An air tube slides to and fro inside a hollow steel shaft. At the shaft's front end an O-ring seals it. Behind that O-ring we need a ring with two duties: to support the O-ring, and to catch the tube if it ever comes loose at its far end.

Measured back from the shaft's front end:

- Counterbore: 12.5 mm, 5 mm deep, then a shoulder down to 11.8 mm.
- O-ring: 10 x 1.5, at the very front. A flange closes the counterbore there.
- Tube: polyurethane, 10 mm outside. It slides 23 mm at each stroke.
- Collar on the tube's rear end: 11.5 mm outside.

Air behind the ring reaches 7 bar, and air in front of the O-ring 6 bar. Either may be off. The air is filtered but not oiled. 120 a year.

Brass turns to a clean, smooth bore that doesn't scrape the polyurethane, and compressed air doesn't corrode it, even when damp. The ring is turned, bored and parted off from bar.

It is 3 mm long, which leaves the O-ring 2 mm of the counterbore. At 12.45 mm outside it drops in freely and rests on the shoulder. When only the front is under pressure, the O-ring pushes it back with 0.6 × 44.2 mm² = 26.5 N, and the shoulder takes 3.1 MPa.

The 10.2 mm bore serves both duties. It leaves 0.1 mm round the tube, enough to slide but too little for the O-ring to creep into. It is also 1.3 mm smaller than the collar. A loose tube is driven forward by 0.7 × 78.5 = 55 N; the collar then meets the ring on 19 mm², at 2.9 MPa, and the ring passes the push through the O-ring to the flange.

Both faces are flat and alike, so either side may face the O-ring.

All four edges have a 0.1 mm chamfer. Parting off leaves a burr, and at a sharp bore this would scrape the tube and cut the O-ring; so the chamfers on the parted side are cut after parting off. At the bore they widen the gap round the tube to 0.2 mm, but only in the outermost 0.1 mm of its length. With sharp edges the shoulder would take 2.1 MPa and the collar's contact 2.5 MPa; the 3.1 and 2.9 MPa that they take with chamfers are still little for brass.

CAD program (build123d, mm):

```python
"""Stop ring. It backs the air tube's O-ring, and catches the tube's collar."""

from collections import namedtuple
from build123d import *

Turned = namedtuple("Turned", "outside inside")
TUBE_BORE = 10.4
SEAL_BORE = 12.5
STOP_RING_L = 3
# The chamfers keep burrs off the tube and the O-ring
STOP_RING = Turned([(SEAL_BORE - 0.05, 0, 0.1), (SEAL_BORE - 0.05, STOP_RING_L, 0.1)], [(TUBE_BORE - 0.2, 0, 0.1), (TUBE_BORE - 0.2, STOP_RING_L, 0.1)])


def chamfered(turned):
    """The contours as (r, z, arc radius), with their chamfers drawn."""
    inside = turned.inside or [(0, turned.outside[0][1]), (0, turned.outside[-1][1])]
    loop = [(Vector(p[0] / 2, p[1]), *p[2:], 0, 0) for p in turned.outside + inside[::-1]]
    outer, inner = [], []
    for k, (corner, size, arc, *_) in enumerate(loop):
        ends = [corner + (loop[j % len(loop)][0] - corner).normalized() * size for j in (k - 1, k + 1)] if size else [corner]
        (outer if k < len(turned.outside) else inner).extend((p.X, p.Y, arc) for p in ends)
    return outer, inner[::-1]


def half_section(turned):
    outer, inner = chamfered(turned)
    points = outer + inner[::-1]
    legs = [(a[:2], b[:2], b[2]) for a, b in zip(points, points[1:] + points[:1]) if a[:2] != b[:2]]
    with BuildSketch(Plane.XZ) as sketch:
        with BuildLine():
            add([Edge.make_line(a, b) for a, b, radius in legs if not radius])
            for a, b, radius in legs:
                if radius:
                    RadiusArc(a, b, -radius)
        make_face()
    return sketch.sketch


with BuildPart() as part:
    revolve(half_section(STOP_RING), Axis.Z)

result = part.part
```
